This piece carries a robot's gripper, by the rear of its drive, on the wrist's round flange. The gripper must come off as a unit without opening it. It holds 2 kg, 134 mm ahead of the drive's rear face, and the wrist can twist it with 7 Nm.

Datum: the flange's front face, z forward, y up.

- Flange: 49.9 mm across, four radial M3 threads at z −4, on x and y. Keep forward of z −11.
- Drive: 56 mm across, four M3 threads, 5.5 deep, on a 38 mm circle at 45 degrees. You choose how far ahead of the flange it sits.
- Measured from the drive's rear: a socket faces down at 12 mm, with a plug 5.2 high. Case screws at 4 mm face up and to both sides, and must stay reachable.
- A lead clamp screws on below by two M2 at x ±4.5, 4 mm from the drive's rear, on a surface of 31 mm radius.

240 a year, indoors.

Once the drive is on, nothing axial can be reached, so the cup slips over the flange and is held by four radial countersunk screws. The 7 Nm twist puts about 70 N on each, and the load's 2.8 Nm about 56 N on two of them.

It is round almost everywhere, so it is turned from 6061-T6, and then notched, drilled and tapped. A 4 mm web parts two seats. Behind it, a 50 mm bore takes the flange. In front, a 56.05 mm seat takes the drive, whose four screws go in from behind before the cup is mounted.

The front seat is 9 mm deep, because the plug begins at 9.4 mm. Its collar is 62 mm across, to suit the lead clamp, while the neck is 57 mm. A cone joins them and keeps 1 mm of wall round the seat's floor, the thinnest place.

Three 4.5 mm windows reach the drive's case screws. Four notches are cut in the rear edge.

CAD program (FreeCAD, mm):

```python
"""Gripper cup. z runs forward and y up, as in the brief, but the flange's front face lies at z = 40."""

import math
import FreeCAD as App
import Part
from FreeCAD import Vector

CLEAR = {2: 2.4, 2.2: 2.6, 3: 3.4, 4: 4.5, 5: 5.5, 6: 6.6}
SUNK_HEAD = 2.24
LEAD_IN = 0.4
SMALL = (56, 44)
REAR_PCD = 38
CASE_PLAY = 0.05
CAP_SCREWS = (90, 180, 270)
CAP_SCREW_Z = 4
SOCKET_Z = 12
KEEPER_SCREW_Y = 4.5
KEEPER_TAP = 6.5
RING_KEEPER = (31.5, 34.8, 8, 0.6)
SLEEVE_D = 63
FLANGE_FACE = 40
RADIAL_Z = 36
CUP_BACK, CUP_NECK_D, CUP_BORE, CUP_STEP, CUP_D, CUP_FRONT, CUP_WEB, CUP_NOTCH, CUP_WINDOW = 31, 57, 50, 45, 62, 53, 4, (10, 5), 4.5
CUP_BLEND = 2  # behind the collar, a cone keeps a wall round the floor of the actuator's seat
GRIP_REAR = FLANGE_FACE + CUP_WEB
GRIP_FRONT = GRIP_REAR + SMALL[1]
OVERRUN = 1  # holes start this far outside the surface
X = Vector(1, 0, 0)
Z = Vector(0, 0, 1)
GRIP = App.Placement(Vector(0, 0, 0), App.Rotation(Z, -90))


def polar(radius, angle):
    return radius * math.cos(math.radians(angle)), radius * math.sin(math.radians(angle))


def rear_holes(z):
    return [Vector(*polar(REAR_PCD / 2, 45 + 90 * k), z) for k in range(4)]


def drill(at, into, diameter, depth):
    return Part.makeCylinder(diameter / 2, depth + OVERRUN, at - into * OVERRUN, into)


def sink(at, into, mouth, diameter):
    return Part.makeCone(mouth / 2 + OVERRUN, diameter / 2, (mouth - diameter) / 2 + OVERRUN, at - into * OVERRUN, into)


def countersink(at, into, size, depth):
    return [drill(at, into, CLEAR[size], depth), sink(at, into, SUNK_HEAD * size, CLEAR[size])]


def turned(profile):
    """The half section of a round piece, as (radius, z) corners."""
    points = [Vector(r, 0, z) for r, z in profile]
    return Part.Face(Part.makePolygon(points + points[:1]))


def keeper_threads(keeper):
    """Level with the plugs of the gripper actuator."""
    x = keeper[1] + (CUP_D - SLEEVE_D) / 2
    z = GRIP_FRONT + SOCKET_Z - SMALL[1] - keeper[2]
    into = GRIP.Rotation.multVec(X * -1)
    depth = KEEPER_TAP + keeper[1] - keeper[0]
    return [drill(GRIP.multVec(Vector(x, s * KEEPER_SCREW_Y, z)), into, 2, depth) for s in (-1, 1)]


def radial_screws(radius):
    return [(Vector(*polar(radius, a), RADIAL_Z), Vector(*polar(-1, a), 0)) for a in range(0, 360, 90)]


def cap_windows():
    """Where the screws of the gripper actuator's rear cap show through the cup."""
    return [(GRIP.multVec(Vector(*polar(CUP_D / 2, a), GRIP_REAR + CAP_SCREW_Z)), GRIP.Rotation.multVec(Vector(*polar(-1, a), 0))) for a in CAP_SCREWS]


def cup_profile():
    neck, r, back, front = CUP_NECK_D / 2, CUP_D / 2, CUP_BORE / 2, (SMALL[0] + CASE_PLAY) / 2
    outside = [(neck - LEAD_IN, CUP_BACK), (neck, CUP_BACK + LEAD_IN), (neck, CUP_STEP - CUP_BLEND), (r, CUP_STEP + 0.8), (r, CUP_FRONT - 0.8), (r - 0.8, CUP_FRONT)]
    inside = [(back + LEAD_IN, CUP_BACK), (back, CUP_BACK + LEAD_IN), (back, FLANGE_FACE), (12.5, FLANGE_FACE), (12.5, GRIP_REAR), (front, GRIP_REAR), (front, CUP_FRONT - LEAD_IN), (front + LEAD_IN, CUP_FRONT)]
    return outside, inside


def make_gripper_cup():
    outside, inside = cup_profile()
    # the seam of the round faces runs through a notch
    section = turned(outside + inside[::-1]).rotated(Vector(0, 0, 0), Z, 45)
    cup = section.revolve(Vector(0, 0, 0), Z, 360)

    length, width = CUP_NOTCH[0] + 2, CUP_NOTCH[0]
    notch = Part.makeBox(length, width, CUP_NOTCH[1], Vector((CUP_NECK_D - length) / 2, -width / 2, CUP_BACK))
    tools = [notch.rotated(Vector(0, 0, 0), Z, 45 + 90 * k) for k in range(4)]
    for at in rear_holes(FLANGE_FACE):
        tools += countersink(at, Z, 3, CUP_WEB)
    for at, into in radial_screws(CUP_NECK_D / 2):
        tools += countersink(at, into, 3, 5)
    for at, into in cap_windows():
        tools.append(drill(at, into, CUP_WINDOW, 5))
    tools += keeper_threads(RING_KEEPER)

    for tool in tools:
        cup = cup.cut(tool)
    return cup.removeSplitter()


result = make_gripper_cup()
Part.show(result)
```
